Between the 400 V and 12 V sides of a server power supply, a half bridge puts 200 V at about 150 kHz on this transformer, which must deliver 100 A at 12 V through a centre-tapped rectifier and insulate the output from the mains. The bridge is resonant, and takes its 12 µH in series and 55 µH magnetising from the transformer. From the centre of its place on a 1.6 mm board, y toward the output, there are 1.5 mm holes at x -8 and 8, y -13 for the input, and slots 9.2 x 1.5 at x -12, 0 and 12, y 13 for the output, with the centre tap in the middle. A capacitor stands at y -16, rectifier heat sinks at y 15.7, and a liner 31.6 above the board. Fan air enters the unit at up to 35 °C; 50,000 a year.

200 V down to 12 V, with a little left for drops, asks for 16 to 1: 12.5 V. I have it wound to order on a PQ35 ferrite core, whose round middle suits a few thick turns. Base, core and winding stay within 36 x 30 mm and 29 mm of height, so they clear the capacitor by 1.0, the heat sinks by 0.7 and the liner by 2.6. That holds only for a core 27 mm high and 22 wide, as drawn. The usual PQ35/35 is 34.7 high and 26 wide: on the 2 mm base it would pass the liner by 5.1 and run 0.6 into the output blades. Before it is made, each core half must be ground from 17.35 to 13.5 mm, which leaves the winding 17.3 mm of height instead of the 19 drawn, and the blades must step out by 1 mm above the base.

Input and output leave on opposite sides, 26 mm apart, which keeps the insulation barrier straight. The primary wire is triple-insulated and the core is taped.

The input carries 7 A for the load and 3.5 A to magnetise the core, a quarter wave apart, so 7.8 A in all, and round 1.2 mm leads do. Each output half carries 100 x π/4 = 79 A rms, so the output ends in copper blades of 8 x 1.2 mm: 8 A/mm². The centre blade sees both halves, 111 A or 11.6 A/mm². These are averages over the section. Only the steady part of the current fills it, 50 A in an outer blade and 100 A in the centre one; the rest keeps to a skin of 0.17 mm or less, and brings the heat to about 2.4 and 1.7 times what the averages give. The centre blade is short and soldered into broad copper, but it is the hottest joint and needs measuring.

The model, in CadQuery:

```python
"""Transformer."""

import cadquery as cq

LEAD = 1.2
LEAD_L = 3
XFMR_PINS = [(-8, -13), (8, -13)]
BLADES, BLADE = [(-12, 13), (0, 13), (12, 13)], (8, 1.2)
UP = (True, True, False)


def leads(pins, top=0.5, d=LEAD):
    return (
        cq.Workplane("XY", origin=(0, 0, -LEAD_L))
        .pushPoints(pins)
        .circle(d / 2)
        .extrude(LEAD_L + top)
    )


blades = (
    cq.Workplane("XY", origin=(0, 0, -LEAD_L))
    .pushPoints(BLADES)
    .rect(*BLADE)
    .extrude(20)
)

transformer = (
    cq.Workplane("XY")
    .box(36, 30, 2, centered=UP)
    .union(cq.Workplane("XY", origin=(0, 0, 2)).box(36, 22, 27, centered=UP))
    .union(cq.Workplane("XY", origin=(0, 0, 6)).circle(15).extrude(19))
    .union(leads(XFMR_PINS))
    .union(blades)
)

result = transformer
```
